- Closes the upper back of a small robot's electronics box, indoors. The boards inside must stay visible.
- Datum: middle of the box and the table top, seen from behind, right positive.
- Posts: 20 mm square, centred at ±87 mm, with M4 nuts at heights 130 and 201 mm.
- Below: battery packs slide out to the rear; their tops are at 119 mm. Above: the lid's underside at 213 mm.
- Beside: air tanks begin at ±108 mm.
- Behind: a 4 mm metal console shares the four post screws. A 150 N blow on it, up to 55 mm behind the pane, goes into the posts.
- Toggle switch at (35, 200): M12 bushing 10 mm long, through pane and console, with a 2.5 mm nut.
- Fan at (0, 151): 50 mm square, M3 screws on a 40 mm square.
- Grommet for a 12 mm hole at (−48, 141).
- Two a year.

The contents must be seen, so this is clear acrylic, laser-cut flat with every hole in the same run.

The switch sets the thickness. Its 10 mm bushing also passes 4 mm of console and a 2.5 mm nut, which leaves 3.5 mm; 3 mm sheet fits.

The pane is 200 mm wide and runs from 122 to 213 mm, so the packs pass 3 mm below its edge. Four 4.5 mm holes let the post screws through without loading their rims. A blow on the console tips it about its lower ears: 150 × 55 / 71 = 116 N, or 58 N a side. The upper screws take that as pull, and the lower ears press as hard, which only squeezes the acrylic against the posts.

The fan gets a 46 mm opening. That leaves 3.6 mm of acrylic between the opening and each 3.4 mm screw hole. The switch hole is 12.2 mm, the grommet hole 12 mm.

The model, in build123d:

```python
"""Rear pane, seen from behind and laid flat: x runs to the right from the middle of the box, y is the height above the table, and z = 0 is the face on the posts."""

from build123d import *

CLEAR = {2.5: 2.9, 3: 3.4, 4: 4.5, 5: 5.5}
BARREL_HOLE = 12.2
BOX_W = 200
PANEL_T = 3
FRAME_W = BOX_W - 2 * PANEL_T
LID_Z = 213
REAR_SEAM_Z = 122  # 3 above the packs, which slide out under the rear pane
POST = 20
POST_X = (FRAME_W - POST) / 2
PANE_SCREW_Z = (124, 201)
CONSOLE_SCREW_Z = (130, PANE_SCREW_Z[1])
TUBE_HOLE = 12
FAN_PITCH = 40
FAN_OPENING = 46
FAN_Z = 151
PANE_GROMMET = (-48, 141)
SWITCH_X = -35  # as seen from the front; the sketch turns its sign
SWITCH_Z = 200
BOTH = (-1, 1)


def round_holes(d, points):
    with Locations(*points):
        Circle(d / 2, mode=Mode.SUBTRACT)


def post_screws(half, heights):
    return [(u * half, z) for u in BOTH for z in heights]


def upright(width, low, high):
    with Locations((0, (low + high) / 2)):
        Rectangle(width, high - low)


FAN_SCREWS = [(u * FAN_PITCH / 2, v * FAN_PITCH / 2) for u in BOTH for v in BOTH]
CONSOLE_SCREWS = post_screws(POST_X, CONSOLE_SCREW_Z)

with BuildPart() as pane:
    with BuildSketch():
        upright(BOX_W, REAR_SEAM_Z, LID_Z)
        round_holes(CLEAR[4], CONSOLE_SCREWS)
        round_holes(BARREL_HOLE, [(-SWITCH_X, SWITCH_Z)])
        round_holes(TUBE_HOLE, [PANE_GROMMET])
        with Locations((0, FAN_Z)):
            Circle(FAN_OPENING / 2, mode=Mode.SUBTRACT)
            round_holes(CLEAR[3], FAN_SCREWS)
    extrude(amount=PANEL_T)

result = pane.part
```
